This block closes either end of a linear module's beam and carries a belt pulley on an upright axis. Positions are from the beam's end face, its centre line (back positive) and mid-height.
- Beam: 22 mm to the front, 21 to the back, 44 high. M4 threads at -16.5, ±16.5 high; 3 mm dowel holes at +16.5, ±16.5.
- Pulley axis: 23.5 out, +3.5 across. Two bearings, 30 x 9, with inner faces 9.5 above and below mid-height; 29 mm washers between them.
- Belt: 16 wide, entering at -9.2 and +16.2; up to 1,040 N on the axis.
- A 2.5 mm key passes at -13.2, mid-height; an M8 x 1 plug with a 12 mm collar closes its way.
- Buffer on the inner face: two soft 3.1 mm pegs at -2.4, ±6 high.
- Sealing band: 8 wide, at -21.7, held by two M3 screws 15 apart under a 25.9 mm wide snap cover.
- A motor adapter may sit above or below.
- 4,000 a year, for both ends.

Everything is laid out alike above and below mid-height, so one block turned over fits the other end. It is milled from 6061 bar, 47 x 51 x 44 mm.

Both bearings sit in one through bore, which keeps them in line, between circlips in 31.4 mm grooves. Each groove has 2.2 mm of metal outside it, 1.9 at the lead-in; that is thin, but the circlips take hardly any thrust.

The bore decides the fastening. In front, a long M4 screw passes it with about 2.5 mm of metal to the circlip groove. At +16.5 a screw would cut into the bore, so short dowels sit there.

Two windows, 20 high, let the 16 mm belt in. A channel 26 wide and 8.3 deep takes band clamp and cover, with a snap groove at the foot of each wall. Four M4 threads round the bore on each face hold the adapter, and the bore centres it.

The part in FreeCAD (millimetres):

```python
"""End block. The beam lies towards +x, with its end face at x = 23.5; the pulley axis is at x = 0. Turned over, the same block serves the other end."""

import FreeCAD as App
import Part
from FreeCAD import Vector

BEAM_H = 44
MID = BEAM_H / 2
FRONT, BACK = -22, 21  # the beam's front and back faces
M4_CLEAR = 4.5
M4_BORE = 7.5  # counterbore for a socket head
DOWEL_D = 3
DOWEL_HOLE = 5.5
DOWEL_PRESS = 2.98
LEAD_IN, TAP_CHAMFER = 0.3, 0.2
RECESS_DEEP = 0.3
CORNER_Y, CORNER_Z = 16.5, 16.5  # screws in front, dowels behind, where the bearings leave no way for a screw
PULLEY_FACE = 17
WASHER_T = 0.5
SHIM_T = 0.5
END_L, END_FRONT, END_BEVEL_Y, END_BEVEL, END_EDGE = 47, -30, -19, 2.5, 0.5
END_HALF = ((BACK, MID - END_EDGE), (BACK - END_EDGE, MID), (END_BEVEL_Y, MID), (END_FRONT, MID - END_BEVEL))
PULLEY_Y = 3.5
BEARING_D = 30
BEARING_W = 9
SEAT_D = BEARING_D - 0.01  # J7: a tighter seat would use up the bearings' clearance
BEARING_Z = PULLEY_FACE / 2 + WASHER_T + SHIM_T  # a bearing's inner face
CLIP_Z = BEARING_Z + BEARING_W
CLIP_GROOVE_D = 31.4
CLIP_GROOVE_W = 1.3
MOTOR_HOLES = [(s * x, y) for x, y in ((18.5, 11.5), (16.5, -9.5)) for s in (-1, 1)]
MOTOR_THREAD = 7
CHANNEL_W, BAND_Y = 26, FRONT + RECESS_DEEP  # the channel's floor is level with the band's seat
SNAP_W, SNAP_DEEP = 1.8, 0.6  # grooves for the cover
WINDOW_H = 20  # the guide washers steer the belt before it can meet a window's corner
WORK_WINDOW, RETURN_WINDOW = (-10.9, 11.8, 4.2, 29.5), (15, 6.4, 3.1, 21)  # middle, width, corner, depth
END_GRIP = 41  # metal under the screw heads
PLUG_D, PLUG_PITCH, PLUG_L, PLUG_COLLAR, PLUG_T = 8, 1, 8, 12, 3  # a DIN 908 M8x1 plug shuts the way to the tension screw
PLUG_SEAT, PLUG_THREAD = PLUG_COLLAR + 1, PLUG_L + 2 * PLUG_PITCH
BUFFER_PEG_Y = -2.4
BUFFER_PEG_Z = 6
BAND_CLAMP_X = -11
BAND_SCREW_Z, BAND_THREAD = 7.5, 7
TENSION_Y = -13.2
PEG_L = 3
PEG_HOLE = 3


def end_block_section():
    half = [
        *END_HALF,
        (END_FRONT, CHANNEL_W / 2),
        (BAND_Y - SNAP_W, CHANNEL_W / 2),
        (BAND_Y - SNAP_W, CHANNEL_W / 2 + SNAP_DEEP),
        (BAND_Y, CHANNEL_W / 2 + SNAP_DEEP),
    ]
    outline = half + [(y, -z) for y, z in half[::-1]]
    points = [Vector(-END_L / 2, y, z) for y, z in outline]
    return Part.Face(Part.makePolygon(points + points[:1]))


def countersunk(radius, sink_radius, depth, point, direction):
    """A hole with a 90 degree countersink, from its mouth inwards."""
    return [
        Part.makeCylinder(radius, depth, point, direction),
        Part.makeCone(sink_radius, radius, sink_radius - radius, point, direction),
    ]


section = end_block_section()
seat, groove = SEAT_D / 2, CLIP_GROOVE_D / 2
block = section.extrude(Vector(END_L, 0, 0))
X, Y, Z = Vector(1, 0, 0), Vector(0, 1, 0), Vector(0, 0, 1)

cuts = []
for y, width, corner, depth in (WORK_WINDOW, RETURN_WINDOW):
    window = Part.makeBox(depth, width, WINDOW_H, Vector(END_L / 2 - depth, y - width / 2, -WINDOW_H / 2))
    cuts.append(window.makeFillet(corner, [e for e in window.Edges if e.BoundBox.XLength > depth / 2]))

for s in (-1, 1):
    for x, y in MOTOR_HOLES:
        cuts += countersunk(2, 2 + TAP_CHAMFER, MOTOR_THREAD, Vector(x, y, s * MID), Z * -s)

    screw = Vector(-END_L / 2, -CORNER_Y, s * CORNER_Z)
    cuts.append(Part.makeCylinder(M4_CLEAR / 2, END_L, screw, X))
    cuts.append(Part.makeCylinder(M4_BORE / 2, END_L - END_GRIP, screw, X))

    peg = Vector(END_L / 2, BUFFER_PEG_Y, s * BUFFER_PEG_Z)
    cuts += countersunk(PEG_HOLE / 2, PEG_HOLE / 2 + LEAD_IN, PEG_L + 1, peg, -X)

    dowel = Vector(END_L / 2, CORNER_Y, s * CORNER_Z)
    cuts += countersunk(DOWEL_PRESS / 2, DOWEL_D / 2 + LEAD_IN, DOWEL_HOLE, dowel, -X)

    cuts.append(Part.makeCylinder(1.5, BAND_THREAD, Vector(BAND_CLAMP_X, BAND_Y, s * BAND_SCREW_Z), Y))

plug = Vector(-END_L / 2, TENSION_Y, 0)
cuts.append(Part.makeCylinder(PLUG_SEAT / 2, PLUG_T, plug, X))
cuts.append(Part.makeCylinder(PLUG_D / 2, PLUG_T + PLUG_THREAD, plug, X))
cuts.append(Part.makeCylinder((PLUG_D - PLUG_PITCH) / 2, END_L / 2, plug, X))

cuts.append(Part.makeCylinder(seat, BEAM_H, Vector(0, PULLEY_Y, -MID), Z))
for s in (-1, 1):
    cuts.append(Part.makeCylinder(groove, CLIP_GROOVE_W, Vector(0, PULLEY_Y, s * CLIP_Z), Z * s))
    cuts.append(Part.makeCone(seat + LEAD_IN, seat, LEAD_IN, Vector(0, PULLEY_Y, s * MID), Z * -s))

for tool in cuts:
    block = block.cut(tool)

result = block.removeSplitter()
Part.show(result)
```
